Three of these hold the hinge pins of an incubator's inner glass door on its steel door frame, the top one upside down so that the glass can't be lifted off. The 4 mm pin is 40 mm long, 30 mm of it free for the hinge leaf, and its axis stands 21 mm in front of the frame; in line with the axis, the frame has M4 threads 21 and 32 mm from the face that bears the leaf's washer; the glass edge swings past 7.3 mm from the axis, a side wall stands 16 mm outside it, and an outer door closes 38 mm in front of the frame. One post may carry the whole 8 kg door, 78 N, and 78 x 249 / 1440 = 13.5 N sideways; the place is wiped with ethanol, and 1,200 are needed a year.

The post is a short bracket with light loads, so it can be a piece of flat bar with three holes. Aluminium 6063-T6, 8 x 25 mm, is sawn to 40 mm and drilled, and the pin's hole is then reamed to size.

The 25 mm depth reaches from the frame to 4 mm beyond the pin's axis. With the 8 mm width, the front corners lie 5.7 mm from the axis, inside the 7.3 mm at which the glass edge passes. The screws' heads stand in front of that face, so they must be low: an M4 button head, 2.2 mm high, reaches 6.2 mm from the axis and clears the glass, but a cap head, 4 mm high, would reach 8 mm and strike it.

The pin's hole is 3.97 mm wide for a press fit and 11 mm deep for the 10 mm of pin it holds. It leaves 2 mm of wall at each side. The two 4.3 mm screw holes run from front to back below it, with over 6 mm of metal between.

The door's weight tips the post about its lower edge, 19 mm below the upper screw. That screw alone would hold it with 78 x 21 / 19 = 86 N, little for M4. Both ends are cut square, so the same post also works upside down.

The part in OpenSCAD (millimetres):

```openscad
// Hinge post.

$fn = 96;

REBATE = 10;
HINGE = [249, -11];
LEAF_H = 40;
POST_SCREWS = [-21, -32];
POST_W = 8;
PIN_SEAT = [3.97, 11];
eps = 0.01;

// Hole down from z = 0 that ends in the drill's point.
module drilled(d, depth) {
    rotate_extrude()
        polygon([
            [0, -depth - 0.3 * d],
            [d / 2, -depth],
            [d / 2, eps],
            [0, eps]
        ]);
}

difference() {
    translate([-POST_W / 2, -POST_W / 2, -LEAF_H])
        cube([POST_W, REBATE - HINGE[1] + POST_W / 2, LEAF_H]);

    drilled(PIN_SEAT[0], PIN_SEAT[1]);  // press fit for the pin

    for (z = POST_SCREWS)
        translate([0, -POST_W, z])
            rotate([-90, 0, 0])
                cylinder(d = 4.3, h = REBATE - HINGE[1] + POST_W + eps);
}
```
